Please design the tie that carries two parallel machine beds across a router's base. Measure from the middle of its top face, x along the tie.

Bed straps lie on top, centred at x ±550. Each takes M12 screws at x ±188 and ±912, y ±35 (signs by side), and one 12 mm dowel at x ±912, y 0. Cable trays take one M5 at x ±1,030. Underneath, 100 below the top, shoes 100 × 300 sit at x ±800. Console arms bolt to the underside with four M10 on 60 × 60 at x ±1,020.

Each bed presses with up to 2.5 kN at x 265 and 3.2 kN at x 835; of these, 1.7 and 2.5 kN come and go with the table. The bed must not sink by 0.1 mm as it passes. 72 a year.

Sag decides this part. The inner load stands 535 inside the shoe, on a span of 1,600. A bare 150 × 100 × 12 box section has about 7.3e6 mm⁴, so the passing 1.7 kN of one table would sink it by 0.07 mm. When both tables pass together, the inner loads would sink it by 0.14 mm and the outer ones, 35 outside the shoes, lift it by 0.02: at 0.12 mm it would miss the limit of 0.1. So a 100 × 15 flat, 1,460 long, is welded under the section between the shoes, 20 clear of each. Together they have about 11.2e6 mm⁴, and the same loads sink the tie by 0.12 × 7.3 / 11.2 = 0.08 mm. The flat adds 17 kg. The stress is low: 2.5 kN × 0.535 m over about 155 cm³, taken at the screw holes, is 9 N/mm².

The 12 mm wall also gives the M12 screws a full diameter of thread, so no nuts or inserts are needed inside the tube. S235 section is sawn to 2,200, which leaves 50 beyond the last M10 holes. The flat, also S235, is stitch-welded along both edges, and the tie is straightened before it is drilled. The threaded holes are drilled in a jig, on the top and bottom walls only; the two for the dowels are drilled and reamed later, through the aligned straps. The ends stay open, so their edges are broken inside and out.

CAD program (build123d, mm):

```python
"""Cross tie. The origin is the middle of the section, 50 below the middle of the top face."""

from build123d import *

def grid(xs, ys):
    return [(x, y) for x in xs for y in ys]


def both(v, about=0):
    return (about - v, about + v)


def around(centres, spots):
    return [(x + u, y + v) for x, y in centres for u, v in spots]


EDGE_BREAK = 0.5
TIE = (150, 100, 12, 18)
TIE_HALF = 1100
STIFFENER = (1460, 100, 15)  # a flat under the section, between the shoes, against sag
BED_X = 550
STRAP_X = 362
STRAP_BOLTS = grid(both(STRAP_X), both(35))
TIE_DOWELS = grid(both(BED_X + STRAP_X), [0])
Y_CHAIN_X = 1030
OUTRIGGER_X = 1020
OUTRIGGER_BOLTS = grid(both(30), both(30))
CUT = Mode.SUBTRACT


def box_section(w, h, wall, r):
    RectangleRounded(w, h, r)
    RectangleRounded(w - 2 * wall, h - 2 * wall, r - wall, mode=CUT)


def rods(d, spots, start, end, along="Z", mode=Mode.ADD):
    """Cylinders along an axis; a spot gives the two other coordinates in the order x, y, z."""
    k = "XYZ".index(along)
    with Locations(*[(*p[:k], (start + end) / 2, *p[k:]) for p in spots]):
        Cylinder(d / 2, abs(end - start), rotation=[(0, 90, 0), (90, 0, 0), (0, 0, 0)][k], mode=mode)


def holes(d, spots, start, end, along="Z"):
    rods(d, spots, start, end, along, CUT)


def tie(section, start, end, taps=(), front=(), open_ends=False):
    with BuildPart() as p:
        with BuildSketch(Plane.YZ.offset(start)):
            box_section(*section)
        extrude(amount=end - start)
        if open_ends:
            chamfer(p.faces().filter_by(Plane.YZ).edges(), EDGE_BREAK)
        for d, spots, side in [(12, around(grid(both(BED_X), [0]), STRAP_BOLTS) + TIE_DOWELS, 1), *taps]:
            holes(d, spots, 0, side * section[1])
        for d, spots in front:
            holes(d, spots, 0, -section[0], "Y")
    return p.part


drilled = tie(TIE, *both(TIE_HALF), [(5, grid(both(Y_CHAIN_X), [0]), 1), (10, around(grid(both(OUTRIGGER_X), [0]), OUTRIGGER_BOLTS), -1)], open_ends=True)
with BuildPart() as stiffened:
    add(drilled)
    with Locations((0, 0, -(TIE[1] + STIFFENER[2]) / 2)):
        Box(*STIFFENER)

result = stiffened.part
```
